- Sits on a plunger rod above a coffee filter. The filter stack is tightened against it by hand, it passes the hand's push to the filter, and it stops the plunger at the top.
- Datum: its seat on the filter plate, a flat about 11 mm wide with a 5.3 mm hole.
- Rod: M5 x 0.8, threaded to 11.9 mm above the seat.
- Upper stop: the lower end of a plastic guide with a 5.9 mm bore, about 9 mm wide outside.
- The lid's skirt hangs 2.7 mm lower than that guide end. The filter's spring stands 6.9 mm above the seat, right under the skirt, and must not touch it.
- Play at the upper stop: the guide rises 0.3 mm in the lid before it holds. The play round the guide and round the rod also lets the filter tilt, which lifts one side of the spring by up to 1.5 mm more.
- Wet fingers hold the nut while the filter is unscrewed.
- Load: 40 N down. Hot coffee.
- Yearly need: 100,000.

The stop sets the height. The spring reaches 6.9 mm above the seat and the skirt hangs 2.7 mm below the guide, so anything under 9.6 mm lets them touch. That is with the guide seated and the filter square: the guide's rise of 0.3 mm and the tilt's 1.5 mm bring the height needed to 11.4 mm. A nut 10 mm high is 1.4 mm too low, and lets the spring strike the skirt. This one is 12 mm high, which leaves 0.6 mm between them with all the play taken up. The rod's thread ends 11.9 mm above the seat and would stop the nut 0.1 mm too low on the rod, so the rod's designer is asked to run the thread 2 mm further, to 13.9 mm above the seat.

The lower 5 mm is a hexagon, 10 mm across flats, for fingers to hold. It nearly fills the seat, so 40 N presses on the plate with under 1 MPa. Above it the nut is a 9 mm round sleeve with a 1.6 mm nose radius, which meets the guide without a sharp edge.

Stainless 304 suits hot coffee. At this volume the nut is cold headed, pierced and tapped M5 right through, then tumbled and passivated. The shape has no undercut, as heading requires.

The model, in FreeCAD:

```python
"""Lock nut."""

import math

import FreeCAD as App
import Part
from FreeCAD import Vector

ROD_D = 5
NUT_AF, NUT_HEX, NUT_R, NUT_H, NUT_NOSE = 10, 5, 4.5, 12, 1.6  # tapped M5, with a hexagon for the fingers; its height keeps the spring off the skirt

corner_r = NUT_AF / math.cos(math.pi / 6) / 2
corners = [
    Vector(corner_r * math.cos(i * math.pi / 3), corner_r * math.sin(i * math.pi / 3), 0)
    for i in range(6)
]
hexagon = Part.Face(Part.makePolygon(corners + [corners[0]])).extrude(Vector(0, 0, NUT_HEX))

nut = Part.makeCylinder(NUT_R, NUT_H)
top_edges = [e for e in nut.Edges if e.BoundBox.ZMin > NUT_H / 2]
nut = nut.makeFillet(NUT_NOSE, top_edges)
nut = nut.fuse(hexagon)
nut = nut.cut(Part.makeCylinder(ROD_D / 2, NUT_H + 2, Vector(0, 0, -1)))
nut = nut.removeSplitter()

result = nut
Part.show(result)
```
